A drone's electronics sit on this part, which bridges a hatch in the body's upper plate. From the hatch's centre the opening is ±320 mm in x and ±220 mm in y, and the plate has M4 threads at ±95, ±228 mm. It carries a 150 mm square circuit board on M3 spacers at ±68, ±69 mm; two power converters, with M4 screws at y 134 and x ±12 and ±96; a radio, with M4 screws at y −182 and x ±42; and a 95 × 44 mm flight controller on foam at y −120. Together they weigh about 0.55 kg. Live terminals end 29 mm below the plate's top. Cables pass down near y 98. Blades pass at 57 Hz in hover, and the part must not resonate there. Forty a year.

Stiffness decides this one. A flat 3 mm sheet over the 456 mm between its screws, with the electronics on it, would first vibrate at about 19 Hz, and the rotors would sweep through its resonance. With its two long edges bent down 22 mm I estimate about 130 Hz, over twice the blades' 57 Hz.

So it is a channel, laser-cut and bent from 3 mm 5052, which takes the bends without cracking. It is 232 mm wide and 480 mm long. The flanges are only 420 mm long, so they hang into the hatch with 10 mm to spare at each end while the flat ends rest on the plate. They reach 19 mm below the plate's top, 10 mm above the live terminals.

Under the board I cut a 110 mm square window to save weight, and beside it a 32 × 28 mm slot for cables. The board's M3 holes are tapped; the M4 units have clearance holes for nuts, as the sheet is too thin to tap for them.

The part in CadQuery (millimetres):

```python
"""Avionics deck."""

import cadquery as cq

CORNERS = ((1, 1), (-1, 1), (-1, -1), (1, -1))
CLEAR = {3: 3.4, 4: 4.5, 5: 5.5, 6: 6.6, 8: 8.5, 10: 10.5, 12: 13}   # clearance holes
DECK_X, DECK_Y, DECK_T, DECK_SCREW = 110, 240, 3, (95, 228)
DECK_FLANGE_H, DECK_FLANGE_Y = 22, 210                      # they put its first mode above 120 Hz; the blades pass at 57
DECK_SLOT_Y = 98
BOARD_L = 150
BOARD_W = 150
BOARD_HOLE = (68, 69)
RADIO_Y = -182
RADIO_SCREW_X = 42
CONVERTER_AT = (54, 134)
CONVERTER_SCREW_X = 42


def quartered(points):
    return [(sx * x, sy * y) for sx, sy in CORNERS for x, y in points]


DECK_SPOTS, BOARD_SPOTS = quartered([DECK_SCREW]), quartered([BOARD_HOLE])
UNIT_SPOTS = [*((s * CONVERTER_AT[0] + t * CONVERTER_SCREW_X, CONVERTER_AT[1]) for s in (1, -1) for t in (1, -1)),
              (RADIO_SCREW_X, RADIO_Y), (-RADIO_SCREW_X, RADIO_Y)]


def rounded_plate(length, width, radius):
    return (
        cq.Workplane("XY")
        .box(length, width, DECK_T, centered=(True, True, False))
        .edges("|Z")
        .fillet(radius)
    )


def deck_top():
    return (
        rounded_plate(2 * DECK_X, 2 * DECK_Y, 12)
        .cut(rounded_plate(BOARD_L - 40, BOARD_W - 40, 12))
        .cut(rounded_plate(32, 28, 6).translate((0, DECK_SLOT_Y, 0)))
        .pushPoints(DECK_SPOTS + UNIT_SPOTS)
        .circle(CLEAR[4] / 2)
        .cutThruAll()
        .pushPoints(BOARD_SPOTS)
        .circle(3 / 2)
        .cutThruAll()
    )


def make_avionics_deck():
    """A channel, whose flanges hang into the hatch."""
    inner, outer, low = DECK_X + DECK_T, DECK_X + 2 * DECK_T, DECK_T - DECK_FLANGE_H
    flange = (
        cq.Workplane("XZ")
        .moveTo(DECK_X - 1, 0)
        .lineTo(DECK_X, 0)
        .tangentArcPoint((inner, -DECK_T), relative=False)
        .lineTo(inner, low)
        .lineTo(outer, low)
        .lineTo(outer, -DECK_T)
        .tangentArcPoint((DECK_X, DECK_T), relative=False)
        .lineTo(DECK_X - 1, DECK_T)
        .close()
        .extrude(DECK_FLANGE_Y, both=True)
    )
    return deck_top().union(flange).union(flange.mirror("YZ"))


result = make_avionics_deck()
```
